When a bicycle's derailleur pushes the chain to the smaller ring, the chain rubs along the inside of the cage's aluminium outer plate. This pad takes the rubbing near the front of the cage. The plate is 2 mm thick and has two holes of 2.1 mm, 6 mm apart on a level line; above that line it reaches 3.7 mm, below it about 7 mm. The cage is 11.5 mm wide inside and the chain 5.5 mm, and most of the difference must remain. The chain can press with up to 50 N, in grit and rain. Yearly need: 60,000.

The pad should slide well against a steel chain, wet or dry, and spare the aluminium. Acetal does this and moulds cheaply.

It is 12 × 7 mm, which covers both holes and stays just inside the plate's upper edge. At 1 mm thick it leaves 10.5 mm for the chain. The sides lean by 20 degrees and the corners are rounded by 2.5 mm, which blunts the edge that a chain link meets.

Two 2 mm pegs go through the plate. They are moulded straight, so that the mould opens simply, and then staked hot into heads of 3.2 mm behind the plate. The heads are only 0.6 mm high. This needs no screws or glue, and two pegs also keep the pad from turning.

The model, in FreeCAD:

```python
"""Rub pad. Its pegs point along z and are staked hot behind the outer plate."""

import math

import FreeCAD as App
import Part
from FreeCAD import Vector

OUTER_T = 2
PAD_SIZE = (12, 7, 1)
PAD_PEGS = 6

(length, width, thick), t = PAD_SIZE, OUTER_T

corner_r = 2.5
inset = thick * math.tan(math.radians(20))
x, y = length / 2, width / 2
cx, cy = x - corner_r, y - corner_r

# Two tapered bars cross, and a quarter cone fills each corner
long_bar = Part.Face(Part.makePolygon([
    Vector(-cx, -y, 0),
    Vector(-cx, y, 0),
    Vector(-cx, y - inset, -thick),
    Vector(-cx, -y + inset, -thick),
    Vector(-cx, -y, 0),
])).extrude(Vector(2 * cx, 0, 0))
cross_bar = Part.Face(Part.makePolygon([
    Vector(-x, -cy, 0),
    Vector(x, -cy, 0),
    Vector(x - inset, -cy, -thick),
    Vector(-x + inset, -cy, -thick),
    Vector(-x, -cy, 0),
])).extrude(Vector(0, 2 * cy, 0))

corners = []
for px, py, angle in ((cx, cy, 0), (-cx, cy, 90), (-cx, -cy, 180), (cx, -cy, 270)):
    corner = Part.makeCone(corner_r - inset, corner_r, thick, Vector(0, 0, 0), Vector(0, 0, 1), 90)
    corner.Placement = App.Placement(Vector(px, py, -thick), App.Rotation(Vector(0, 0, 1), angle))
    corners.append(corner)

pad = long_bar.multiFuse([cross_bar] + corners).removeSplitter()

peg_x = (-PAD_PEGS / 2, PAD_PEGS / 2)
pegs = [Part.makeCylinder(1, t, Vector(px, 0, 0)) for px in peg_x]
heads = [Part.makeCylinder(1.6, 0.6, Vector(px, 0, t)) for px in peg_x]

body = pad.multiFuse(pegs + heads).removeSplitter()
top_edges = [e for e in body.Edges if all(v.Z > t + 0.6 - 1e-4 for v in e.Vertexes)]
result = body.makeFillet(0.3, top_edges)
Part.show(result)
```
